In a rehabilitation glove, this piece anchors the first air bellows of a digit to the cloth behind the knuckle and feeds it from a tube of 6 x 4 mm. Bellows and tube lie on one line, 9.5 mm above the cloth, and leave at opposite ends. The bellows' neck is 12 mm in diameter and 4.5 mm long, and its folds beside the bracket are 17 mm across. At the relief pressure of 130 kPa the air in the bellows pushes with 16 N along that line; under vacuum it pulls. The next digit's bracket is as wide as this one, and its middle lies 22.3 mm to the side. The piece must stay on soft cloth through both directions of load, and 15,000 are needed a year.

The push acts 9.5 mm above the cloth, so it tries to tip the bracket: 16 N x 9.5 mm = 152 N mm. Adhesive would peel from stretchy cloth, so the sole is sewn down. It is 16 mm long and 22 mm wide, with five stitch holes on each side, 9.7 mm from the middle and so outside the folds. The most loaded stitch is lifted with about 2.6 N if the bracket tips about its far edge. Its tenth of the push along the cloth adds 1.6 N at right angles to that, which makes 3.0 N in all. The width leaves 0.3 mm to the next digit.

ABS is moulded at this volume and bonds well. The neck's socket is 12.1 mm in diameter and 4.5 mm deep and ends in a shoulder. At the other end a 9.5 mm collar stands 3 mm out, so that the tube gets 7 mm of bonded length in a 6.1 mm seat.

A ring-shaped groove round the tube's seat, and three pockets in the sole, take out the thickest places. The walls are still uneven: 0.9 mm round the tube's seat, 2.9 mm over the groove and about 4 mm in the sides above the outer pockets. Sink marks must be expected there, and the neck's socket is to be gauged on the first mouldings, because a sink in it would widen the bond line. Slides form both ends; the sides have 1 degree of draft.

CAD program (FreeCAD, mm):

```python
"""Base bracket. Its bellows leaves at x = 0, and the finger tube is bonded in the collar at the other end."""

import math
import FreeCAD as App
import Part
from FreeCAD import Vector

DRAFT = 1  # degrees, on moulded walls
SLOPE = math.tan(math.radians(DRAFT))
GLUE = 0.05  # bond line
RISE = 9.5  # from the cloth to the bellows' axis
NECK_D = 12
NECK_L = 4.5
NECK_STEP = 0.7
BRACKET_W, BRACKET_WALL = 16, 1.6
BASE_L = 16
COLLAR_D = 9.5
COLLAR_L = 3
SOLE_W, SOLE_T, STITCH_Y, STITCH_PITCH, NEEDLE_D = 22, 1.4, 9.7, 3, 1.2  # every bracket is stitched down along two flanges, clear of the bellows; no cloth covers them
FOOT_SET = 0.2  # how far a hard foot presses into the cloth
TUBE_D, TUBE_BORE, TUBE_GRIP = 6, 4, 7


def rounded_rectangle(centre, length, width, radius):
    """A level wire with rounded corners."""
    arcs = []
    for turn, sx, sy in ((0, 1, 1), (90, -1, 1), (180, -1, -1), (270, 1, -1)):
        corner = centre + Vector(sx * (length / 2 - radius), sy * (width / 2 - radius), 0)
        angles = [math.radians(turn + a) for a in (0, 45, 90)]
        arcs.append(Part.Arc(*[corner + Vector(radius * math.cos(a), radius * math.sin(a), 0) for a in angles]))
    edges = []
    for arc, following in zip(arcs, arcs[1:] + arcs[:1]):
        edges += [arc.toShape(), Part.makeLine(arc.EndPoint, following.StartPoint)]
    return Part.Wire(edges)


def drafted_block(centre, length, width, radius, height):
    """A rounded block that stands on centre and narrows upwards by the draft."""
    inset = height * SLOPE
    bottom = rounded_rectangle(centre, length, width, radius)
    top = rounded_rectangle(centre + Vector(0, 0, height), length - 2 * inset, width - 2 * inset, radius - inset)
    return Part.makeLoft([bottom, top], True, True)


def saddle(length):
    """A bracket's outside: a round top about the X axis, from x = 0 on, and a sole that is cored out from below and has a row of stitch holes on each side."""
    r, foot = BRACKET_W / 2, RISE + FOOT_SET
    x = -length - 1
    side, sole = r + (foot - SOLE_T) * SLOPE, (SOLE_W + 1) / 2
    arc = Part.Arc(Vector(x, r, 0), Vector(x, 0, r), Vector(x, -r, 0)).toShape()
    sides = Part.makePolygon([
        Vector(x, -r, 0),
        Vector(x, -side, SOLE_T - foot),
        Vector(x, -sole, SOLE_T - foot),
        Vector(x, -sole, -foot),
        Vector(x, sole, -foot),
        Vector(x, sole, SOLE_T - foot),
        Vector(x, side, SOLE_T - foot),
        Vector(x, r, 0),
    ])
    profile = Part.Face(Part.Wire([arc] + sides.Edges))
    block = profile.extrude(Vector(2 * (length + 1), 0, 0))

    # the ends have draft from the sole up
    block = block.common(drafted_block(Vector(length / 2, 0, -foot), length, SOLE_W, 1, foot + r + 1))

    cores = []
    count = length // STITCH_PITCH
    for i in range(count):
        for y in (-STITCH_Y, STITCH_Y):
            place = Vector(length / 2 + (i - (count - 1) / 2) * STITCH_PITCH, y, -foot)
            cores.append(Part.makeCylinder(NEEDLE_D / 2, SOLE_T, place))
    for y, wide, deep in ((0, 5.6, 2), (-5.6, 2.2, 4), (5.6, 2.2, 4)):
        cores.append(drafted_block(Vector(length / 2, y, -foot), length - 2 * BRACKET_WALL, wide, 0.8, deep))
    for core in cores:
        block = block.cut(core)
    return block.removeSplitter()


def revolved(points):
    """The solid that a closed outline of (x, radius) sweeps round the X axis."""
    outline = [Vector(x, y, 0) for x, y in points]
    face = Part.Face(Part.makePolygon(outline + outline[:1]))
    return face.revolve(Vector(0, 0, 0), Vector(1, 0, 0), 360)


def about_x(outline):
    """The solid that an outline of (x, radius) sweeps round the X axis."""
    return revolved([(outline[0][0], 0), *outline, (outline[-1][0], 0)])


def neck_socket(x, sign, to):
    """Outline of the socket that takes a bellows' neck at x, and of the air passage behind it."""
    seat, bore = NECK_D / 2 + GLUE, NECK_D / 2 - NECK_STEP
    return [(x - sign, seat + 0.4), (x + sign * 0.1, seat + 0.4), (x + sign * 0.5, seat), (x + sign * NECK_L, seat), (x + sign * NECK_L, bore), (to, bore - abs(to - x) * SLOPE)]


end, seat = BASE_L + COLLAR_L, TUBE_D / 2 + GLUE
boss = end - TUBE_GRIP - 1.2
bracket = saddle(BASE_L)
bracket = bracket.fuse(about_x([(BASE_L - 1, COLLAR_D / 2), (end - 0.4, COLLAR_D / 2 - 0.1), (end, COLLAR_D / 2 - 0.5)])).removeSplitter()
bracket = bracket.cut(about_x(neck_socket(0, 1, boss)))
# ring-shaped groove that thins the wall round the boss
bracket = bracket.cut(revolved([(boss - 0.5, 3.9), (BASE_L - BRACKET_WALL, 4), (BASE_L - BRACKET_WALL, 5.05), (boss - 0.5, 5.12)]))
bracket = bracket.cut(about_x([(boss - 1, TUBE_BORE / 2), (end - TUBE_GRIP, TUBE_BORE / 2), (end - TUBE_GRIP, seat), (end - 0.4, seat), (end + 0.1, seat + 0.5)]))

result = bracket.removeSplitter()
Part.show(result)
```
